A camera rides on a robot's gripper and looks past it: its line of sight leans 31° outward from the tool axis. Design the bracket between them.

Datum: the point on the tool axis level with two M4 threads in the gripper's neck. The neck is a 70 mm cylinder from 12 mm behind the datum to 15 mm ahead, and the threads lie on opposite sides, square to the plane in which the camera leans. Behind, the neck narrows to 63 mm; ahead, it is hollowed to flats, 58 mm apart on the camera's side and the one opposite. The robot's wrist, 88 mm across with a 2 mm chamfer, begins 36 mm behind the datum. You may add holes in the neck.

The camera sits on a plate with a channel 24 mm wide and 18 mm deep, which slips over your part. Two M4 screws cross the channel 106 and 124 mm from the datum, measured square to the line of sight. Camera and plate weigh 0.8 kg, centred 116 mm out and, along the line of sight, 52 mm ahead of the datum.

Four thin wires leave the camera 86 mm out and enter the neck through a 7 mm hole on the camera's side, 15 mm behind the datum. They should not hang free.

Allow for 3 g. The camera must not swing. 2,000 a year.

A flat plate square to the camera's line of sight is the simplest carrier, so the lean goes into the hole for the neck: 70.2 mm, bored at 31°. The bracket is milled from 6061-T6, 15 mm thick, which leaves 1.7 mm to the edge of the wrist behind it.

The collar is 90 mm wide and leaves 9.9 mm of metal beside the bore. Two M4 screws hold it from the sides, their heads sunk. Alone they would act as a hinge, so a 6 mm dowel hole runs from the end opposite the camera into the bore, about 18 mm long and square to the screws. The neck needs a 6 mm hole in line with it: a 30 mm dowel crosses the gap over the neck's flat and sits about 7 mm deep in the neck.

A tongue 23.9 mm wide fits the camera plate's channel and has two M4 threads in its side. From its root to the camera's centre are 55 mm outward and 52 mm along the line of sight, 76 mm in all. With the 3 g square to that: 0.8 × 9.81 × 3 × 0.076 = 1.8 Nm. Even if only the 8.5 mm under the wire groove counts, this gives 1,800 / 288 mm³ = 6.3 MPa.

The groove, 7 mm wide and 6.5 mm deep, leads the wires from the camera into the neck's hole.

The part in CadQuery (millimetres):

```python
"""Camera bracket. A slanted collar round the gripper's neck, with a tongue for the camera plate. A dowel square to its two screws keeps it from swinging on them."""

import cadquery as cq

PITCH = {3: 0.5, 4: 0.7, 5: 0.8, 6: 1, 8: 1.25, 10: 1.5, 16: 1.5}
TAP_DRILL = {3: 2.5, 4: 3.3, 5: 4.2, 6: 5, 8: 6.8, 10: 8.5, 16: 14.5}
CLEARANCE = {3: 3.4, 4: 4.5, 5: 5.5, 6: 6.6, 8: 9, 10: 11}
COUNTERBORE = {3: 6, 4: 8, 6: 10.5}
HEAD_ROOM = 5
GRIPPER_D = 70
CAMERA_LEAN, BRACKET_BORE = 31, GRIPPER_D + 0.2
BRACKET_T, BRACKET_W, BRACKET_TOP, BRACKET_FOOT, BRACKET_CORNER = 15, 90, 59, 66, 30
BRACKET_DOWEL = 6
BRACKET_DOWEL_L = 30
TONGUE_W, TONGUE_L, GROOVE_W, GROOVE_DEPTH, CAMERA_LEAD = 24, 68, 7, 6.5, 86
CROSS_SCREWS = (106, 124)


def tap_blind(body, plane, points, d, depth):
    body = body.copyWorkplane(plane).pushPoints(points).circle(d / 2).cutBlind(-depth)
    return (
        body.copyWorkplane(plane)
        .pushPoints(points)
        .circle(TAP_DRILL[d] / 2)
        .cutBlind(-(depth + 3 * PITCH[d]))
    )


def counterbore(body, plane, d, head_depth, depth):
    return (
        body.copyWorkplane(plane)
        .pushPoints([(0, 0)])
        .cboreHole(CLEARANCE[d], COUNTERBORE[d], head_depth, depth)
    )


TONGUE_SCREWS = [(0, -x) for x in CROSS_SCREWS]


def bracket_blank():
    collar = (
        cq.Workplane("XY")
        .box(BRACKET_TOP + BRACKET_FOOT - 5, BRACKET_W, BRACKET_T)
        .edges("|Z")
        .fillet(BRACKET_CORNER - 4)
        .translate(((BRACKET_TOP - BRACKET_FOOT) / 2 + 2.5, 0, 0))
    )
    tongue = (
        cq.Workplane("XY")
        .box(TONGUE_L + 10, TONGUE_W - 0.1, BRACKET_T)
        .translate((-BRACKET_FOOT - TONGUE_L / 2 + 5, 0, 0))
    )
    return (
        collar.union(tongue)
        .edges("|Z")
        .filter(lambda e: abs(e.Center().y) < TONGUE_W / 2)
        .fillet(5)
    )


bore = (
    cq.Workplane("XY")
    .cylinder(BRACKET_W, BRACKET_BORE / 2)
    .rotate((0, 0, 0), (0, 1, 0), CAMERA_LEAN)
)

# the camera's wires lie here
groove = (
    cq.Workplane("XY", origin=(0, 0, BRACKET_T / 2))
    .center(-CAMERA_LEAD / 2 - 2, 0)
    .slot2D(CAMERA_LEAD + 4 + GROOVE_W, GROOVE_W)
    .extrude(-GROOVE_DEPTH)
)

piece = bracket_blank().cut(bore).cut(groove)
piece = counterbore(piece, cq.Workplane("ZX", origin=(0, BRACKET_W / 2, 0)), 4, HEAD_ROOM, 12)
piece = counterbore(piece, cq.Workplane("XZ", origin=(0, -BRACKET_W / 2, 0)), 4, HEAD_ROOM, 12)
piece = tap_blind(
    piece, cq.Workplane("ZX", origin=(0, TONGUE_W / 2, 0)), TONGUE_SCREWS, 4, TONGUE_W / 2
)
piece = (
    piece.copyWorkplane(cq.Workplane("YZ", origin=(BRACKET_TOP, 0, 0)))
    .circle(BRACKET_DOWEL / 2)
    .cutBlind(-BRACKET_DOWEL_L)
)

result = piece
```
